- We need 3,000 a year of the screwed cap that closes the upper end of a fuse tube, clamps the fuse link and carries 200 A into it.
- Distances run along the tube's axis from the end of its threaded nose, positive outward.
- Nose: M27 × 1.5, with a 32 mm shoulder at −17.5. On its end lie a 25 × 1 washer and the link's head, up to 25 across; the head's top is at 2.5.
- Contact leaf: face at 10.5, with a round recess 12 across at the mouth, 8 at the bottom and 2 deep. It presses with 120 N and must hold the cap sideways, yet let a hook stick pull it out.
- Side jaws: 32 apart, from −10.5 to 2.5. Cable pull can draw the cap back 3 mm, and they must still grip. When the link blows, the tube slides back 18 mm and they must let go.
- Guide plate: face at −17.5; keep 2 mm clear with the tube closed. The tube's 32 mm ferrule, behind the shoulder, rests in a notch in this plate, and the cap must slide through the notch when the tube moves back.
- Crews change links with an ordinary spanner, in rain and salt.

Nearly every face here is round about one axis, so the cap is turned from brass bar and only the hexagon is milled. Silver plating keeps the contact faces conductive outdoors.

The bore is 18 deep. Its floor meets the link's head while the rim is still 2 mm short of the nose's shoulder, so tightening always squeezes the link. The same 2 mm clears the guide plate. When the tube moves back further, the cap slides through the plate's notch: it is no wider than the ferrule, and a 0.5 mm chamfer on its rim leads it in.

The end is a dome of 12 mm radius. It sits on the recess's rim at 6 mm radius, where its slope is 30° (sin⁻¹ 6/12). That holds the cap against a knock but lets a firm pull slide it out. The dome stops 0.4 mm above the recess's bottom, so it always bears on the rim.

The 32 mm land is 11 long and the jaws overlap 6 of it. A 3 mm draw-back leaves 3. Beyond the land the cap slims to 30, so a dropping tube is free of the jaws after 6 mm.

The hexagon is 27 across flats, the same as the thread. It therefore sits on the solid end beyond the floor.

CAD program (build123d, mm):

```python
"""Cap. Mouth at z = 0, which is -15.5 from the nose's end; z points outward. Names in _X are places along the whole cutout, where the nose ends at -373.5 and outward is negative. Its floor squeezes the link's button, its dome sits on the rim of the leaf's dimple."""

from math import sqrt
from build123d import *

FERRULE_D = 32
UPPER_X = -284
UPPER_L = 72
NOSE_L = 17.5
THREAD_D = 27
RELIEF = 3
CAP_L, CAP_DEEP, CAP_FLATS, CAP_HEX = 25, 18, 27, 5
CAP_LAND, CAP_SLIM, DOME_R = 11, 30, 12  # the jaws grip the land only, and let the dropping tube go after 6
BUTTON_T = 1.5
ADAPTER_T = 1
BUTTON_X = UPPER_X - UPPER_L - NOSE_L - ADAPTER_T
LEAF_X = -384
DIMPLE_D, DIMPLE_H = 8, 2  # the leaf's recess: width at its bottom, and depth
CAP_X = BUTTON_X - BUTTON_T + CAP_DEEP
CAP_TOP = CAP_X - LEAF_X + DOME_R - sqrt(DOME_R ** 2 - (DIMPLE_D / 2 + DIMPLE_H) ** 2)


def outline(*corners):
    """A face through corners (x, y) or (x, y, radius)."""
    with BuildSketch() as sketch:
        with BuildLine():
            FilletPolyline(*[c[:2] for c in corners], radius=[c[2] if c[2:] else 0 for c in corners], close=True)
        make_face()
    return sketch.sketch


r, slim, thread = FERRULE_D / 2, CAP_SLIM / 2, THREAD_D / 2
with BuildPart() as cap:
    with BuildSketch(Plane.XZ):
        with Locations((0, CAP_TOP - DOME_R)):
            Circle(DOME_R)
        with Locations((0, CAP_L)):
            Rectangle(r, r, align=Align.MIN, mode=Mode.INTERSECT)
        add(outline((thread, 0), (r - 0.5, 0), (r, 0.5), (r, CAP_LAND), (slim, CAP_LAND + 2), (slim, CAP_L - 2), (slim - 2, CAP_L), (0, CAP_L),
                    (0, CAP_DEEP), (thread + 0.2, CAP_DEEP), (thread + 0.2, CAP_DEEP - RELIEF), (thread, CAP_DEEP - RELIEF)))
    revolve(axis=Axis.Z)
    with BuildSketch(Plane.XY.offset(CAP_L - CAP_HEX)):
        Circle(FERRULE_D)
        RegularPolygon(CAP_FLATS / 2, 6, major_radius=False, mode=Mode.SUBTRACT)
    extrude(amount=CAP_HEX, mode=Mode.SUBTRACT)

result = cap.part
```
